In the elbow of a cable-driven manipulator, this piece turns the forearm about its own length. It is driven by two 1.2 mm steel cables that pull in opposite senses, each ending in a 2.5 mm swaged ball, and it drives a straight bevel ring of 24 teeth, module 2, 20°, at right angles and at 2:1. The ring has stub teeth: at their outer end they stand 1.4 mm above the pitch cone and reach 1.9 mm below it.

Measure along its axle from the point where the two gear axes meet. The fixed 8 mm journal runs from 18.1 to 32.5 mm, and the housing wall is at 33 mm. A needle bearing 8 x 12 x 8 and a ball bearing 8 x 16 x 5 are to be used. The cables come from pulleys at 24.5 and 30 mm. The housing leaves a radius of 26.5 mm. The ring turns ±171° and carries up to 12 N m. It works dry in a radioactive cell; 160 are needed a year.

Pinion and cable drum are one piece, so no joint between them has to carry the torque. It is turned from 420 stainless steel, its 12 teeth are milled gap by gap, and after hardening both bearing seats are ground.

The ring's 12 N m become 6 N m here. A large drum keeps the cable's pull low, so the rim goes to 25.2 mm radius, 1.3 mm inside the housing. The cable's middle then runs at 24 mm, and the pull is 6 / 0.024 = 250 N.

The drum turns ±342°. One cable winds on as the other winds off, so both share a groove 5.2 mm wide. Each cable comes up through a 1.4 mm hole, which its ball can't pass, from a 3.2 mm pocket drilled in from the end face. The ball bearing sits under the groove, where the cables pull, and the needles sit under the teeth.

The model, in FreeCAD:

```python
"""Azimuth drum."""

import FreeCAD as App
import Part
from FreeCAD import Vector
from math import acos, atan2, cos, hypot, pi, radians, sin, tan

SNUG = 0.01  # the seat of a miniature bearing is so much under, M7
DRUM_BEARING = (8, 16, 5)  # 688
DRUM_NEEDLES = (8, 12, 8)  # HK0808
CABLE_D = 1.2
BALL_POCKET, CABLE_HOLE = 3.2, 1.4  # a cable ends in a swaged ball of 2.5, which lies behind a hole that it can't pass
ANCHOR_ANGLE, ANCHOR_IN = 45, 0.8  # a drum's two anchors: from its x, and from its groove's flanks
MODULE, ADDENDUM, DEDENDUM, FACE, BACKLASH = 2, 1.4, 1.9, 6, 0.3  # stub teeth
RING_TEETH = 24
PINION_TEETH = 12
DRUM_R, DRUM_RIM, DRUM_FACE, DRUM_GROOVE, DRUM_END = 24, 25.2, 25.4, (26.4, 31.6), 32.5
Z = Vector(0, 0, 1)


def polar(r, angle, z=0):
    return Vector(r * cos(radians(angle)), r * sin(radians(angle)), z)


def anchor_z(groove, sense):
    """Where a cable that is wound on counter-clockwise (1) or clockwise (-1) ends in its drum."""
    return -groove[sense < 0] - sense * ANCHOR_IN


def cable_anchors(r, groove, faces):
    """In a drum, for two cables: a pocket under the groove for each one's ball, and the hole through which it comes up."""
    floor, holes = r - CABLE_D / 2, []
    for sense in (1, -1):
        a, z = -sense * ANCHOR_ANGLE, anchor_z(groove, sense)
        holes.append(Part.makeCylinder(BALL_POCKET / 2, faces[1] - faces[0], polar(floor - BALL_POCKET, a, -faces[1]), Z))
        holes.append(Part.makeCylinder(CABLE_HOLE / 2, BALL_POCKET + CABLE_D / 2, polar(r, a, z), polar(-1, a)))
    return holes


def bevel_blank(teeth, mate):
    """Toe and heel (r, z) of the teeth's tips. The apex is the origin, and the gear lies below it."""
    cone, slant = atan2(teeth, mate), MODULE * hypot(teeth, mate) / 2
    heel = (MODULE * teeth / 2 + ADDENDUM * cos(cone), ADDENDUM * sin(cone) - MODULE * mate / 2)
    return tuple(round(v * (1 - FACE / slant), 1) for v in heel), tuple(round(v, 1) for v in heel)


def bevel_gap(teeth, mate):
    """One flank of a gap of a straight bevel gear, 20 degrees, as points (along the pitch circle, above it) on the back cone."""
    r = MODULE * teeth / 2 / cos(atan2(teeth, mate))
    base = r * cos(radians(20))

    def involute(a):
        return tan(a) - a

    def flank(height):
        turn = (pi * MODULE + BACKLASH) / (4 * r) - involute(radians(20)) + involute(acos(min(1, base / (r + height))))
        return (r + height) * sin(turn), (r + height) * cos(turn) - r

    low = base - r
    points = [flank(low + (ADDENDUM + 0.6 - low) * k) for k in (0, 0.5, 1)]
    return [(points[0][0], -DEDENDUM)] + points


def bevel_cut(teeth, mate, toe, heel, floor):
    """The gap at +x, from one share of the cone's length to another; it runs out level on a floor."""
    pitch_point = Vector(MODULE * teeth / 2, 0, -MODULE * mate / 2)
    up = Vector(mate, 0, teeth).normalize()
    flank = bevel_gap(teeth, mate)

    def section(k):
        right = [(pitch_point + Vector(0, -u, 0) + up * v) * k for u, v in flank]
        left = [(pitch_point + Vector(0, u, 0) + up * v) * k for u, v in flank]
        curves = [
            Part.LineSegment(right[0], right[1]),
            Part.Arc(right[1], right[2], right[3]),
            Part.LineSegment(right[3], left[3]),
            Part.Arc(left[3], left[2], left[1]),
            Part.LineSegment(left[1], left[0]),
            Part.LineSegment(left[0], right[0]),
        ]
        return Part.Wire([c.toShape() for c in curves])

    gap = Part.makeLoft([section(toe), section(heel)], True, True)
    return gap.common(Part.makeBox(40, 40, 40, Vector(0, -20, floor)))


PINION_CUT = (0.62, 1.25, -DRUM_FACE)
DRUM_HOLES = cable_anchors(DRUM_R, DRUM_GROOVE, (DRUM_FACE, DRUM_END))
DRUM_SEAT = DRUM_END - DRUM_BEARING[2]


def drum_blank():
    """The half section (r, z), to be turned about z."""
    toe, heel = bevel_blank(PINION_TEETH, RING_TEETH)
    floor, bore, cup = DRUM_R - CABLE_D / 2, (DRUM_BEARING[1] - SNUG) / 2, (DRUM_NEEDLES[1] - SNUG) / 2
    corners = [
        (cup, toe[1] - 0.3), (cup + 0.3, toe[1]), toe, heel, (heel[0], -DRUM_FACE),
        (DRUM_RIM, -DRUM_FACE), (DRUM_RIM, -DRUM_GROOVE[0]), (floor, -DRUM_GROOVE[0]), (floor, -DRUM_GROOVE[1]),
        (DRUM_RIM, -DRUM_GROOVE[1]), (DRUM_RIM, -DRUM_END), (bore + 0.3, -DRUM_END), (bore, -DRUM_END + 0.3),
        (bore, -DRUM_SEAT), (cup, -DRUM_SEAT),
    ]
    points = [Vector(r, 0, z) for r, z in corners]
    return Part.Face(Part.makePolygon(points + points[:1]))


def make_drum():
    drum = drum_blank().revolve(Vector(0, 0, 0), Z, 360)
    gap = bevel_cut(PINION_TEETH, RING_TEETH, *PINION_CUT)
    gaps = [gap.rotated(Vector(0, 0, 0), Z, i * 360 / PINION_TEETH) for i in range(PINION_TEETH)]
    return drum.cut(gaps).removeSplitter().cut(DRUM_HOLES).removeSplitter()


result = make_drum()
Part.show(result)
```
